- Draws a removable camera head onto a pipe crawler's arm. Users undo it on site with a spanner, in wet and grit.
- Datum: the joint face between head and arm.
- Head side: a flange 40 in diameter and 4 thick, on a tube of 37. The nut is put on this tube before the head is assembled and stays there. The head's housing begins 21.5 in front of the joint.
- Arm side: a stainless male thread M42 × 1.5, from the joint face to 9.5 behind it. A flat wall stands 12 behind the joint.
- A dowel sticks 9 out of the head's flange and fits one hole only. The nut must not catch until the dowel is in.
- Load: a head of about 1.5 kg, its weight 90 in front of the joint. Frontal knocks pass through the faces. A knock across the camera's face, 155 in front of the joint, can reach 350 N.
- One per crawler, 150 a year.

The dowel sets the thread's length. The nut's thread reaches 7.5 behind the joint face, so it first meets the male thread when the gap is 7.5. The dowel has entered at 9. If it misses its hole, the nut can't start.

Behind the thread a plain skirt of 42.6 bore slides over the male thread and guides the nut. It ends 1 mm short of the wall. In front, a lip 6 thick with a 37.3 bore pulls on the flange, over a ring 1.35 wide. The head's weight prises with only about 1.3 N m / 0.04 m = 33 N, but a knock of 350 N across the camera's face with 350 N × 0.155 m / 0.04 m = 1.36 kN. Even on a quarter of that ring, 41 mm², this presses with 33 MPa, and the steel yields at about 200, so the ring is ample.

The nut is turned and threaded from stainless 303, which cuts cleanly. Stainless on stainless can seize, so the thread is greased. The hexagon is 55 across flats, a standard spanner size, and leaves 6.2 of wall over the skirt. Both ends are tapered at the corners.

The part in CadQuery (millimetres):

```python
"""Coupling nut. Its axis is z, which runs from the head toward the arm; the joint face is at z = 116."""

import math
import cadquery as cq

SOCKET_L = 12
COUPLING_THREAD = 42
NUT_AF = 55
NUT_END = 22
THREAD_GRIP = 7.5
HEAD_REACH = 128
SOCKET_FACE = HEAD_REACH - SOCKET_L


def turned(*corners):
    """Revolves (diameter, z) corners about the z axis."""
    points = [(d / 2, z) for d, z in corners]
    return cq.Workplane("XZ").polyline(points).close().revolve(360, (0, 0, 0), (0, 1, 0))


back, front, corner = HEAD_REACH - 1, HEAD_REACH - NUT_END, NUT_AF / math.cos(math.radians(30))
nut = turned(
    (37.3, front + 0.5), (37.3 + 2 * 0.5, front),
    (NUT_AF - 3, front), (corner - 1.5, front + 4), (corner - 1.5, back - 2.5), (NUT_AF - 1, back),
    (42.6, back), (42.6, SOCKET_FACE + THREAD_GRIP),
    (COUPLING_THREAD, SOCKET_FACE + THREAD_GRIP), (COUPLING_THREAD, SOCKET_FACE - 1),
    (42.6, SOCKET_FACE - 1), (42.6, SOCKET_FACE - 4), (37.3, SOCKET_FACE - 4),
)
hexagon = cq.Workplane("XY").workplane(offset=front).polygon(6, corner).extrude(back - front)

result = nut.intersect(hexagon)
```
